The upper motor rails of our camera multirotor need a cover over their rear half. One design must fit the left and right sides, 400 pieces a year.

Datum: the rail pair's centre, with x aft and z up from the craft's mid-plane.

- Rails: outer faces at y = ±20.5, ending at x = 171.5. Their top edge runs from z = 46.5 at x = 0 to 51 at x = 85, then down to 34.2 at x = 166. Each has an M3 nut at x = 113, z = 39.
- Guard plate: top face at z = 17.
- Front cover, bonded on at x = 0: outside 45.6 wide, top at z = 53.5, edges chamfered 1.2. Its tongue reaches 10 mm aft, 43.4 wide, with its top at z = 52.4.
- A light strip, 30 x 8 mm, is stuck by its back under the roof around x = 124, centred 12 mm off the middle toward the craft's centreline, and must shine out. Only the propellers lie below it.

Loads are only air and handling.

A hollow cover with a joint, pads and slots, at 400 a year, would not repay a mould. I print it in PA12 powder and dye it. It is symmetric about its middle, so one design serves both sides.

The walls are 2 mm, and the inside clears the rails by 0.3 mm. Small pads at the screws fill that gap, so tightening does not bend the wall. The roof is level to x = 97, then falls at 14 degrees to follow the rails. It comes within 0.1 mm of them near x = 165, where a thick print will need easing.

At the front the wall is recessed for the tongue, with 0.25 mm for adhesive. That leaves 0.85 mm of skin, and about 0.35 at the chamfered corners, which the bonded tongue backs up. The light strip faces down and shines out between the rails, through the cover's open underside. The two slots in the roof are not over it: they end at y = ±7, and the strip begins 12 - 4 = 8 mm off the middle, so they pass only scattered light. Three shallow grooves cross the roof, and the end wall has an opening 30 mm wide up to z = 31.

CAD program (FreeCAD, mm):

```python
"""Rear shell."""

import FreeCAD as App
import Part
from FreeCAD import Vector
from math import cos, radians, tan

PLATE = 3
BAY = 14                                     # half the room between the guard plates
DECK = BAY + PLATE                           # their outer faces
RAIL_GAP = 35
RAIL_OUT = RAIL_GAP / 2 + PLATE
SHELL_SCREW = (113, 39)
SHELL_HALF, SHELL_WALL, SHELL_PLAY = 22.8, 2, 0.3
SHELL_TOP, SHELL_FLAT, SHELL_END, SHELL_SLOPE = 53.5, 97, 173.8, 14
SHELL_HEM = [(162, DECK + SHELL_PLAY), (162, 27), (137, 31.5), (113, 34.5), (45, 37.4)]
SHELL_EDGE, SHELL_PAD = 1.2, 7
SEAM_X, SEAM_LAP, SEAM_PLAY = 0, 10, 0.25    # longer than the powder bed: printed in two lengths and bonded
END_NOTCH, TAIL_HALF = 31, 15                # the end wall is open up to this height
GROOVE_X, GROOVE_PITCH, GROOVE = 22.7, 8.8, (1, 0.8)  # three across the roof
LOUVRE_X, LOUVRE_PITCH, LOUVRE = 123, 7, (3.5, 14)
SIDES = (-1, 1)


def shell_roof(x, under=0.0):
    """Height of the shell's slope at x, or of a face that far under it."""
    return SHELL_TOP - (abs(x) - SHELL_FLAT) * tan(radians(SHELL_SLOPE)) - under / cos(radians(SHELL_SLOPE))


def prism(points, half):
    """An outline in x and z, extruded to half each way along y."""
    corners = [Vector(x, -half, z) for x, z in points]
    return Part.Face(Part.makePolygon(corners + corners[:1])).extrude(Vector(0, 2 * half, 0))


def louvre(x):
    """A slot across the roof, cut from below."""
    r = LOUVRE[0] / 2
    c = LOUVRE[1] / 2 - r
    a, b = Vector(x + r, -c, 0), Vector(x + r, c, 0)
    d, e = Vector(x - r, c, 0), Vector(x - r, -c, 0)
    wire = Part.Wire([
        Part.LineSegment(a, b).toShape(),
        Part.Arc(b, Vector(x, c + r, 0), d).toShape(),
        Part.LineSegment(d, e).toShape(),
        Part.Arc(e, Vector(x, -c - r, 0), a).toShape(),
    ])
    return Part.Face(wire).extrude(Vector(0, 0, SHELL_TOP))


def shell_lap(play):
    """The inner half of the shell's wall where its two lengths overlap."""
    half = SHELL_HALF - SHELL_WALL / 2 - 0.1 + play
    top = SHELL_TOP - SHELL_WALL / 2 - 0.1 + play
    return Part.makeBox(SEAM_LAP + play, 2 * half, SHELL_TOP, Vector(SEAM_X, -half, top - SHELL_TOP))


foot, inner = SHELL_HEM[0][1], SHELL_HALF - SHELL_WALL
room_end, knee = SHELL_END - SHELL_WALL, SHELL_FLAT - SHELL_WALL * tan(radians(SHELL_SLOPE / 2))

part = prism([
    (SEAM_X, SHELL_TOP), (SHELL_FLAT, SHELL_TOP), (SHELL_END - 3, shell_roof(SHELL_END - 3)),
    (SHELL_END, 31), (SHELL_END, foot + 2), (SHELL_END - 2, foot),
    *SHELL_HEM, (SEAM_X, SHELL_HEM[-1][1]),
], SHELL_HALF)

# the outer edges of the roof and the end, but not those at the seam
crown = []
for edge in part.Edges:
    c = edge.CenterOfMass
    if abs(c.y) > SHELL_HALF - 0.1 and c.x > SEAM_X + 1 and (c.x > SHELL_END - 2 or c.z > 44):
        crown.append(edge)
part = part.makeChamfer(SHELL_EDGE, crown)

part = part.cut(prism([
    (SEAM_X, SHELL_TOP - SHELL_WALL), (knee, SHELL_TOP - SHELL_WALL),
    (room_end - 3, shell_roof(room_end - 3, SHELL_WALL)), (room_end, 30), (room_end, 0), (SEAM_X, 0),
], inner))

part = part.cut(Part.makeBox(4 * SHELL_WALL, 2 * TAIL_HALF, END_NOTCH,
                             Vector(SHELL_END - 2 * SHELL_WALL, -TAIL_HALF, 0)))

for k in range(3):
    x = GROOVE_X + k * GROOVE_PITCH
    part = part.cut(Part.makeBox(GROOVE[0], 2 * SHELL_HALF, GROOVE[1],
                                 Vector(x - GROOVE[0] / 2, -SHELL_HALF, SHELL_TOP - GROOVE[1])))

for k in range(2):
    part = part.cut(louvre(LOUVRE_X + k * LOUVRE_PITCH))

for s in SIDES:
    base, out = Vector(SHELL_SCREW[0], s * RAIL_OUT, SHELL_SCREW[1]), Vector(0, s, 0)
    part = part.fuse(Part.makeCylinder(SHELL_PAD / 2, SHELL_PLAY, base, out))  # bears on the rail
    part = part.cut(Part.makeCylinder(3.4 / 2, 2 * SHELL_WALL, base, out))

part = part.cut(shell_lap(SEAM_PLAY))

result = part.removeSplitter()
Part.show(result)
```
